- Lower member of a walking robot's pelvis. It works with an upper plate 6 mm above it to carry the legs. Ten a year.
- Datum: centre of its upper face, x across the robot.
- Hip axes at x = ±133. On each stands a bearing. Only its outer ring, 35.4 bore and 41 outside, may touch this part; its inner ring, 30.6 across, turns.
- Around each ring sits a housing 52 across. A collar under it, 41 inside, 46.8 outside and 0.9 long, must pass sideways load into this part.
- A 30 mm hub turns through each hip axis. Its 5 mm dowel, 33 from the axis on the inner side, must stop at about ±35°.
- M3 screws to the upper plate: (±60, ±29), (±97, ±29), (±133, ±29), (±162, 0); to the waist: (±20, ±29).
- The turning hip yokes lie 8 mm below the datum face.
- Load: 11 N m at one hip, standing on one foot. Dry indoor use; low mass matters.

The two plates have to act as one beam, so the housings' collars must lock into this one. I mill it from 2 mm 6061-T6: the grooves for the collars need a controlled depth, and both hip openings can be bored in the same set-up.

- The outline is a 338 × 72 mm slot shape, rounded about the hip axes.
- Each groove is 1 mm deep, from 40.6 to 47 mm across. It leaves 1 mm of metal below and room for adhesive round the collar.
- The 36.5 mm openings support the bearing's outer ring, clear its inner ring and leave 3.25 mm round the hub.
- Arc slots 5.6 mm wide, swept ±35°, guide the dowels and stop them at their ends.
- Eighteen 5.4 mm holes take pressed-in steel spacers.
- Three windows 40 mm deep save mass. Beside them, at the spacer holes, 2 × (16 − 5.4) × 2 = 42 mm² remains. With 8 mm between the plates' middles, 11 N m gives 1,375 N, or 32 MPa on average; round the hip openings the stress is higher.

CAD program (OpenSCAD, mm):

```openscad
/* Pelvis underplate. Its lower face lies on z = 0; the brief's datum, the upper face, on z = 2. */

$fn = 192;
eps = 0.01;

SIDES = [-1, 1];
SHEET = 2;  // the plate's thickness
NUT_HOLE_M4 = 5.4;
YOKE_SCREWS = [for (i = SIDES, j = SIDES) [i * 20, j * 29]];
HIP_X = 133;
PELVIS_W = 72;
SPACER_Y = YOKE_SCREWS[3][1];
SPACERS = concat(
    [for (i = SIDES, j = SIDES, x = [60, 97, HIP_X]) [i * x, j * SPACER_Y]],
    [for (i = SIDES) [i * (HIP_X + SPACER_Y), 0]]
);
LOWER_WINDOW = [60, 40];
LOWER_WINDOW_X = 58;
WAIST_WINDOW = [36, 40];  // in both plates, under the waist yoke
WINDOW_R = 8;
YAW_D = 41;
HOUSING_SPIGOT = 47;
YAW_ABUTMENT = 36.5;
REGISTER_GROOVE_DEPTH = 1;
REGISTER_GROOVE_INSIDE = YAW_D - 0.4;
DOWEL_D = 5;
DOWEL_R = 33;
YAW_STOP = 35;
DOWEL_SLOT = DOWEL_D + 0.6;

function polar(r, a) = r * [cos(a), sin(a)];

module rounded_window(size) {
    offset(r = WINDOW_R)
        square(size - 2 * [WINDOW_R, WINDOW_R], center = true);
}

// round-ended slot along an arc about the origin, from -stop to stop
module arc_slot(r, stop, width) {
    n = 48;
    w = width / 2;
    polygon(concat(
        [for (k = [0 : n]) polar(r + w, -stop + 2 * stop * k / n)],
        [for (k = [1 : n - 1]) polar(r, stop) + polar(w, stop + 180 * k / n)],
        [for (k = [0 : n]) polar(r - w, stop - 2 * stop * k / n)],
        [for (k = [1 : n - 1]) polar(r, -stop) + polar(w, 180 - stop + 180 * k / n)]
    ));
}

module outline() {
    difference() {
        hull()
            for (i = SIDES)
                translate([i * HIP_X, 0]) circle(d = PELVIS_W);

        for (p = concat(YOKE_SCREWS, SPACERS))
            translate(p) circle(d = NUT_HOLE_M4);

        for (i = SIDES) {
            translate([i * HIP_X, 0]) {
                circle(d = YAW_ABUTMENT);
                rotate(90 + 90 * i) arc_slot(DOWEL_R, YAW_STOP, DOWEL_SLOT);
            }
            translate([i * LOWER_WINDOW_X, 0]) rounded_window(LOWER_WINDOW);
        }
        rounded_window(WAIST_WINDOW);
    }
}

module register_groove() {
    linear_extrude(REGISTER_GROOVE_DEPTH + eps)
        difference() {
            circle(d = HOUSING_SPIGOT);
            circle(d = REGISTER_GROOVE_INSIDE);
        }
}

difference() {
    linear_extrude(SHEET) outline();
    for (i = SIDES)
        translate([i * HIP_X, 0, SHEET - REGISTER_GROOVE_DEPTH]) register_groove();
}
```
